Felt pads soaked in oil clean the 6 mm guide shafts of a linear axis, and each of the four pads, 6.6 mm high and 3 mm thick, has to be held just inside the carriage's end face, level with its shaft. Taking the shaft's axis as datum, the carriage has an M2.5 tapped hole 12 mm outward and 9 mm up, its end face reaches from 5.5 mm below to 17.5 mm above and out to 22 mm, and rollers turn 8 mm inside that face. Behind the face the carriage is hollow, under a roof 5.5 mm above the axis for the first 5 mm and 4 mm above it further in, where the rollers seat; its skirt, 20.5 mm out, backs the felt. Outside, 5 mm is free before the end block; the screw is set with threadlocker, and 4,000 holders a year are needed.

The holder must grip felt behind a flat face and live with oil and threadlocker, so it is moulded in acetal, which withstands both.

A plate 16.6 x 20.5 x 1.6 mm lies on the end face, using little of the 5 mm outside. It is centred on the screw, 12 mm out from the shaft, and reaches from 5.5 mm below the shaft to 15 mm above it. The M2.5 screw is countersunk so that its head ends flush.

Two hooks, 9 mm long and 1.2 mm thick, reach 4.2 mm into the carriage, which leaves 0.8 mm to the lower roof and 3.8 mm to the rollers. They stand 6.6 mm apart and turn in by 1.2 mm behind the 3 mm felt, which slides in from the side.

In front of each hook's lip is a window through the plate. Blades in the mould pass through it to form the hook's inner face, so the tool needs no side slides.

The part in CadQuery (millimetres):

```python
"""Wiper holder. Origin: on the face toward the carriage, level with the guide shaft's axis and 12 mm to the side of it, straight below the screw; +y up, +z away from the carriage."""

import cadquery as cq

EDGE_R = 0.4
GUIDE_H = 35.5
FOOT_T = 7
CLEAR = {2.5: 2.9, 3: 3.4, 4: 4.5, 5: 5.5}
DRAFT = 2
PLASTIC_DRAFT = 1
GUIDE_Z = FOOT_T + GUIDE_H
TABLE_Z = 60
CARRIAGE_H = 23
HOLDER_W = 16.6
HOLDER_H = 20.5
HOLDER_T = 1.6
HOLDER_R = 1
HOLDER_SCREW_AT = 8.5
HOOK_WINDOW = (9.5, 1.5)
HOOK_L, HOOK_T, HOOK_REACH = 9, 1.2, 1.2
FELT_T = 3
FELT_H = 6.6
SIDES = (-1, 1)


def hook_windows():
    """The two windows through which the undersides of the holder's hooks are moulded."""
    return (
        cq.Workplane("XY", origin=(0, 0, HOLDER_T))
        .pushPoints([(0, s * (FELT_H - HOOK_WINDOW[1]) / 2) for s in SIDES])
        .rect(*HOOK_WINDOW)
        .extrude(-HOLDER_T - FELT_T, taper=PLASTIC_DRAFT)
    )


bottom, windows = TABLE_Z - CARRIAGE_H - GUIDE_Z, hook_windows()
outline = cq.Sketch().rect(HOLDER_W, HOLDER_H).vertices().fillet(HOLDER_R).reset()
holder = (
    cq.Workplane("XY", origin=(0, bottom + HOLDER_H / 2, 0))
    .placeSketch(outline)
    .extrude(HOLDER_T, taper=DRAFT)
)

# Two hooks round the felt
hooks = (
    cq.Workplane("XY")
    .pushPoints([(0, s * (FELT_H + HOOK_T - HOOK_REACH) / 2) for s in SIDES])
    .rect(HOOK_L, HOOK_T + HOOK_REACH)
    .extrude(-FELT_T - HOOK_T, taper=PLASTIC_DRAFT)
)
holder = (
    holder.union(hooks)
    .edges("|X")
    .filter(lambda e: abs(e.Center().z) < 0.01 and abs(abs(e.Center().y) - FELT_H / 2 - HOOK_T) < 0.01)
    .fillet(EDGE_R)
    .cut(windows)
)

holder = (
    holder.copyWorkplane(cq.Workplane("XY", origin=(0, TABLE_Z - HOLDER_SCREW_AT - GUIDE_Z, HOLDER_T)))
    .pushPoints([(0, 0)])
    .cskHole(CLEAR[2.5], 2.24 * 2.5, 90)
)

result = holder
```
